The wearer of a powered suit stands in his own boots on a metal sole, and something has to keep his heel in place on it. Measured from the centre of the boot's heel, which is round with a radius of 42 mm, the 4 mm sole has three 3.4 mm holes at a radius of 47: one straight behind, and one to each side, 10 degrees behind the cross line. They are counterbored from below and leave 1.5 mm of metal. An instep strap pulls the boot rearward, with about 50 N as the leg swings. The ankle bones lie 30 mm ahead of the centre, from 50 mm up, and mustn't be touched. Ten are made a year, for either foot.

A wall round the heel is enough, since the sole carries the boot. I print it in PA12 powder: it gives a little with the boot, and the bosses come with the wall.

The wall is 3 mm thick and 46 high behind the heel, where the strap's pull arrives. Its flanks run 34 mm forward of the heel's centre to guide the boot sideways, and slope down to 12 mm at their front ends, well below the ankle bones. It has no floor, so it doesn't raise the heel.

The three screw bosses, 8 mm across and 19 high, stand outside the wall, which leaves the boot's side smooth. Each has a 2.3 mm pilot hole, 16 deep, for a 2.9 × 16 thread-forming screw from under the sole. The shape is symmetrical and fits both feet.

CAD program (CadQuery, mm):

```python
"""Heel cup. The instep strap draws the boot back into it. Drawn from the heel's centre."""

import math
import cadquery as cq

HEEL_Y = 30
HEEL_R = 42
SOLE_W = 104
SOLE_FRONT = -78
CUP_T, CUP_H, CUP_FLANK, CUP_SCREW_R = 3, 46, 34, 47


def sin(degrees):
    return math.sin(math.radians(degrees))


def cos(degrees):
    return math.cos(math.radians(degrees))


CUP_SCREWS_AT = [(CUP_SCREW_R * cos(angle), CUP_SCREW_R * sin(angle)) for angle in (10, 90, 170)]  # from the heel's centre


def heel_outline(radius, front):
    return (
        cq.Workplane("XY")
        .moveTo(-radius, front - HEEL_Y)
        .lineTo(radius, front - HEEL_Y)
        .lineTo(radius, 0)
        .threePointArc((0, radius), (-radius, 0))
        .close()
    )


bosses = cq.Workplane("XY").pushPoints(CUP_SCREWS_AT).circle(4).extrude(19)
screw_holes = cq.Workplane("XY").pushPoints(CUP_SCREWS_AT).circle(2.3 / 2).extrude(16)

# the flanks fall away below the ankle bones
flanks = (
    cq.Workplane("YZ")
    .polyline([(-CUP_FLANK, 12), (HEEL_R / 2, CUP_H), (-CUP_FLANK, CUP_H)])
    .close()
    .extrude(SOLE_W, both=True)
)

result = (
    heel_outline(HEEL_R + CUP_T, HEEL_Y - CUP_FLANK)
    .extrude(CUP_H)
    .union(bosses)
    .cut(heel_outline(HEEL_R, SOLE_FRONT).extrude(CUP_H))
    .cut(flanks)
    .cut(screw_holes)
)
```
